Both sides of a benchtop vacuum machine need a removable cover, the same part left and right: 400 a year. It keeps hands away from the wiring and a chamber at about 50 °C, and lets warm air out.

The opening in the frame is 430 mm wide and 425 mm high, between steel tubes with a corner radius of 2.5 mm. From its centre, threaded M6 tabs lie at ±196 mm across and ±187.5 mm up. Their faces are 3.5 mm inside the frame's outer face.

Inside, keep within 10 mm of the frame's outer face, also when someone leans on the middle with 100 N. Outside, no screw head may stand proud. Provide at least 30 cm² of free area for air, in openings that no finger can enter. The cover can be touched, so it needs at most 0.1 Ω to earth.

A flat steel sheet of 1.5 mm is enough here, since the frame supports all four edges. A lean of 100 N would bend it, if solid, by 0.127 × 100 × 430² / (210,000 × 1.5³) = 3.3 mm. The small holes add a little, and 10 mm is free.

The sheet measures 439 × 434 mm. Its 4.5 mm lap runs past the rounded edge of the tubes and rests on their flats.

At each corner a dish 3.5 mm deep reaches down to the tab, and takes a button head 3.3 mm high below the surface. The screw seats stay free of paint and earth the cover through the frame.

Air leaves through 128 holes of 6 mm in staggered rows, 128 × 28.3 mm² = 36 cm² in all. A finger doesn't fit through them. A turret punch makes the holes, outline and dishes, so 400 a year need no dedicated die.

The part in FreeCAD (millimetres):

```python
"""Side cover."""

import FreeCAD as App
import Part
from FreeCAD import Vector

DEPTH = 480
HEIGHT = 495
BASE_Z = 80
MID_Z = BASE_Z + HEIGHT / 2
POST = 25
RAIL_H = 35
TUBE_R = 2.5
OPEN_D = DEPTH - 2 * POST
OPEN_H = HEIGHT - 2 * RAIL_H
TAB_U, TAB_V = 19, 25  # a panel's screws from the corner of its opening
PANEL_THREAD = 6
COVER_T = 1.5
PANEL_R = 5
PANEL_LAP = TUBE_R + 2
DISH_D, DISH_DEPTH = 13, 3.5  # the floor of the dish that sinks each corner screw
VENT_D, VENT_PITCH, VENT_RISE, VENT_COLUMNS, VENT_ROWS, VENT_Z = 6, 38, 17, 9, 15, 345
CLEAR = {3: 3.4, 4: 4.5, 5: 5.5, 6: 6.6, 8: 9, 10: 10.5, 12: 12.5}
CORNERS = [(-1, -1), (1, -1), (-1, 1), (1, 1)]


def rods(d, start, end, at):
    return [Part.makeCylinder(d / 2, end - start, Vector(x, y, start)) for x, y in at]


def slab(w, h, start, end, r):
    box = Part.makeBox(w, h, end - start, Vector(-w / 2, -h / 2, start))
    upright = [e for e in box.Edges if e.BoundBox.ZLength > (end - start) / 2]
    return box.makeFillet(r, upright)


def grid(pitch, columns, rows, centre, rise):
    return [(centre[0] + (i - (columns - 1) / 2) * pitch, centre[1] + (j - (rows - 1) / 2) * rise) for j in range(rows) for i in range(columns)]


def corner_screws(w, h):
    return [(s * (w / 2 - TAB_U), t * (h / 2 - TAB_V)) for s, t in CORNERS]


def dishes(face, at):
    return [Part.makeCone(DISH_D / 2, DISH_D / 2 + DISH_DEPTH, DISH_DEPTH, Vector(x, y, face - DISH_DEPTH)) for x, y in at]


def dished_panel(w, h, t):
    """A flat sheet that laps an opening of w x h in the frame. A pressed dish at each corner reaches down to its tab."""
    screws = corner_screws(w, h)
    panel = slab(w + 2 * PANEL_LAP, h + 2 * PANEL_LAP, 0, t, PANEL_R)
    panel = panel.fuse(dishes(0, screws)).removeSplitter()
    panel = panel.cut(dishes(t, screws))
    return panel.cut(rods(CLEAR[PANEL_THREAD], -DISH_DEPTH, t, screws))


part = dished_panel(OPEN_D, OPEN_H, COVER_T)
for fewer in (0, 1):  # every other row is staggered
    vents = grid(VENT_PITCH, VENT_COLUMNS - fewer, (VENT_ROWS + 1) // 2 - fewer, (0, VENT_Z - MID_Z), 2 * VENT_RISE)
    part = part.cut(rods(VENT_D, 0, COVER_T, vents))

result = part
Part.show(result)
```
